The hub joins a small gearmotor to a rubber tyre on a maze robot. Take the gearbox's front face as datum, with outward positive.

The output shaft is 2.97 mm in diameter and 9.27 mm long, with a flat (2.5 mm across) from 1 mm outward. Its bush is 3.9 mm in diameter and stands 0.6 mm proud. The gearbox behind the face is 12 × 10 mm and 9 mm long. A fixed support under it stays within 8.2 mm of the axis. The chassis begins 12 mm behind the face.

The tyre is a silicone sleeve, 19 mm wide with a 23 mm bore and 33 mm outside. Its middle should lie over the bush, so that the shaft isn't bent: a leaning hand puts 50 N on each wheel. Stall torque is 0.053 N m. The wheel must come off for repair. Make 600 a year.

To bring the tyre's middle over the bush, the hub has to surround the gearbox. I turn a pocket 20 mm in diameter and 12 mm deep into its inner side. That clears the fixed support by 1.8 mm and leaves a 2 mm wall under the tyre. The hub's inner face then lies 11 mm behind the datum, 1 mm clear of the chassis.

Aluminium 6061 keeps that wall stiff and takes a thread. Pocket, 3 mm bore and barrel are turned in one chucking, so they run true to each other.

The barrel is 24 mm in diameter, 1 mm over the tyre's bore, so the tyre grips by stretch. Flanges 28.5 mm in diameter and 1 mm thick hold it sideways.

A radial M4 hole, 15.5 mm from the inner face, lets a set screw bear on the shaft's flat. The screw ends below the barrel's surface, so the tyre covers it. The outer face has six shallow 4 mm holes, and the screw's hole passes between two of them.

The model, in build123d:

```python
"""Hub. Its z runs outward from the hub's inner face, 11 mm behind the gearbox's front face."""

import math
from build123d import *

SET_D = 4
HUB_W = 21
FLANGE_D, FLANGE_T = 28.5, 1
BARREL_D = 24
POCKET_D, POCKET_DEPTH = 20, 12  # takes the gearbox
BORE_D = 3  # H7, for the gearmotor's shaft
HUB_EDGE = 0.3
FACE_HOLES, FACE_HOLE_D, FACE_HOLE_PCD = 6, 4, 17
FACE_HOLE_DEPTH = 3.5
SET_Z, SET_DRILL = 15.5, 3.3
SET_THREAD_END, SET_DRILL_END = 0.5, -0.6  # from the axis
DRILL_POINT = 118
UP = (Align.CENTER, Align.CENTER, Align.MIN)
DOWN = (Align.CENTER, Align.CENTER, Align.MAX)


def point_length(d):
    return d / 2 / math.tan(math.radians(DRILL_POINT / 2))


with BuildPart() as hub:
    with BuildSketch(Plane.XZ) as section:
        Polygon((BORE_D / 2, POCKET_DEPTH), (POCKET_D / 2, POCKET_DEPTH), (POCKET_D / 2, 0), (FLANGE_D / 2, 0), (FLANGE_D / 2, FLANGE_T),
                (BARREL_D / 2, FLANGE_T), (BARREL_D / 2, HUB_W - FLANGE_T), (FLANGE_D / 2, HUB_W - FLANGE_T), (FLANGE_D / 2, HUB_W), (BORE_D / 2, HUB_W), align=None)
        for corner in ((BORE_D / 2, POCKET_DEPTH), (POCKET_D / 2, 0), (FLANGE_D / 2, 0), (FLANGE_D / 2, HUB_W)):
            chamfer(section.vertices().sort_by_distance((*corner, 0))[0], HUB_EDGE)
    revolve(axis=Axis.Z)
    with Locations((0, 0, HUB_W - FACE_HOLE_DEPTH)), PolarLocations(FACE_HOLE_PCD / 2, FACE_HOLES):
        Cylinder(FACE_HOLE_D / 2, FACE_HOLE_DEPTH, align=UP, mode=Mode.SUBTRACT)
        Cone(0, FACE_HOLE_D / 2, point_length(FACE_HOLE_D), align=DOWN, mode=Mode.SUBTRACT)
    with BuildSketch(Plane.XY.offset(SET_Z)):  # the set screw's M4 hole, between two face holes
        Polygon((0, SET_DRILL_END - point_length(SET_DRILL)), (SET_DRILL / 2, SET_DRILL_END), (SET_DRILL / 2, SET_THREAD_END),
                (SET_D / 2, SET_THREAD_END), (SET_D / 2, BARREL_D / 2), (0, BARREL_D / 2), align=None)
    revolve(axis=Axis((0, 0, SET_Z), (0, 1, 0)), mode=Mode.SUBTRACT)

result = hub.part
```
